Please design the spring that throws open the blade of a button-operated pocket knife. Quantity: 1,000 a year, life 5,000 openings, lightly oiled.

Origin at the blade's pivot, x to the butt, y to the spine. The spring lives in a 2.5 mm wide channel between two side plates. Its root slips sideways into a seat in the handle's backspring: flanks 3.4 mm apart, centred on y = 5.2, from x = 84 to a 4.6 mm round eye at (92, 5.2).

With the blade folded, the heel of the tang holds the spring's tip up at about (15, 6.5). The spring must then lie between the cutting edge at y = 3.5 and the backspring's underside, which is at y = 7.1 over the middle of the handle. With the blade open, the tip may drop to y = -7. We want about 20 N on the heel when folded and at least 110 mJ over the stroke.

With 12 mm of stroke, 20 N at the end gives 20 × 12 / 2 = 120 mJ, a little over what is asked. I draw the leaf free, bowed, with its tip at (15, -5.6).

A leaf of constant width would work hard only at its root. This one tapers from 2.1 to 1.1 mm and is waisted by 0.15 mm at mid length, which evens the stress; it peaks at about 900 MPa some 0.7 of the way from the tip. That suits spring steel tempered to 46 HRC. The force is an estimate, to be measured on samples.

The leaf is 2.3 mm thick, so it has 0.1 mm each side in the channel. The root's flanks are ground to 3.38 mm, because play there is magnified at the tip. The eye needs no such fit and is 4.3 mm. An elliptical flare blends root into leaf, and the tip is round where it slides on the heel.

The outline is laser cut before hardening, as a blanking die wouldn't pay.

CAD program (CadQuery, mm):

```python
"""Kick spring. Its root slips sideways into the backspring's seat without spreading it, and the liners shut it in."""

import math

import cadquery as cq

BACK_BLEND = 5
LEAF_ROOT, LEAF_TIP, LEAF_BOW = (84, 5.2), (15, -5.6), 3.1
LEAF_ROOT_W, LEAF_TIP_W, LEAF_T = 2.1, 1.1, 2.3  # the tip is wide enough not to burn under the laser
LEAF_WAIST = 0.15  # narrower than a straight taper at mid length, which evens the stress
KEY_L = 8
KEY_W = 3.4
KEY_D = 4.6
KEY_FLARE = 6
KEY_PLAY, KEY_EYE_PLAY = 0.02, 0.3  # between the ground flanks, and round the eye
KEY_EYE = (LEAF_ROOT[0] + KEY_L, LEAF_ROOT[1])


def arc_middle(centre, start, end):
    """The point halfway along the short arc from start to end."""
    return centre + ((start + end) * 0.5 - centre).normalized() * (start - centre).Length


def leaf_side(way):
    """One side of the leaf (1 upper, -1 lower) and its blend into the flare.

    Gives the flare's angle at the blend, then the blend's end on the flare, its middle,
    its end on the leaf, the middle of the leaf's arc and the arc's end at the tip.
    """
    root = cq.Vector(*LEAF_ROOT)
    start = root + cq.Vector(0, way * LEAF_ROOT_W / 2)
    end = cq.Vector(*LEAF_TIP) + cq.Vector(0, way * LEAF_TIP_W / 2)
    bow = LEAF_BOW - way * LEAF_WAIST / 2
    chord = start - end
    radius = (chord.Length ** 2 / 4 + bow ** 2) / (2 * bow)
    up = cq.Vector(-chord.y, chord.x).normalized()
    centre = (start + end) * 0.5 - up * (radius - bow)

    # the blend's centre lies BACK_BLEND away from both the flare and the leaf
    flare = KEY_W / 2 - KEY_PLAY
    low, high = math.pi / 2, math.pi
    for _ in range(60):
        angle = (low + high) / 2
        c, s = math.cos(angle), way * math.sin(angle)
        on_flare = root + cq.Vector(KEY_FLARE * c, flare * s)
        blend = on_flare + cq.Vector(c / KEY_FLARE, s / flare).normalized() * BACK_BLEND
        if way * ((blend - centre).Length - radius) > BACK_BLEND:
            low = angle
        else:
            high = angle
    on_leaf = centre + (blend - centre).normalized() * radius

    return (
        math.degrees(angle),
        on_flare,
        arc_middle(blend, on_flare, on_leaf),
        on_leaf,
        arc_middle(centre, on_leaf, end),
        end,
    )


def kick_spring_outline():
    """A tapered leaf, drawn free.

    At its root, the key's flanks aim the leaf, and the eye keeps it from sliding out.
    """
    x, y = LEAF_ROOT
    flare = KEY_W / 2 - KEY_PLAY
    flank = (KEY_W - KEY_PLAY) / 2
    eye_r = (KEY_D - KEY_EYE_PLAY) / 2
    eye_x = KEY_EYE[0] - math.sqrt(eye_r ** 2 - flank ** 2)
    upper_angle, _, upper_blend, upper_leaf, upper_middle, upper_tip = leaf_side(1)
    lower_angle, lower_flare, lower_blend, lower_leaf, lower_middle, lower_tip = leaf_side(-1)
    return (
        cq.Workplane("XY")
        .moveTo(x, y + flare)
        .ellipseArc(KEY_FLARE, flare, 90, upper_angle)  # blends the root into the leaf
        .threePointArc(upper_blend, upper_leaf)
        .threePointArc(upper_middle, upper_tip)
        .threePointArc((LEAF_TIP[0] - LEAF_TIP_W / 2, LEAF_TIP[1]), lower_tip)
        .threePointArc(lower_middle, lower_leaf)
        .threePointArc(lower_blend, lower_flare)
        .ellipseArc(KEY_FLARE, flare, 360 - lower_angle, 270)
        .lineTo(x, y - flank)
        .lineTo(eye_x, y - flank)
        .threePointArc((KEY_EYE[0] + eye_r, y), (eye_x, y + flank))
        .lineTo(x, y + flank)
        .close()
    )


spring = kick_spring_outline().extrude(LEAF_T / 2, both=True)

result = spring
```
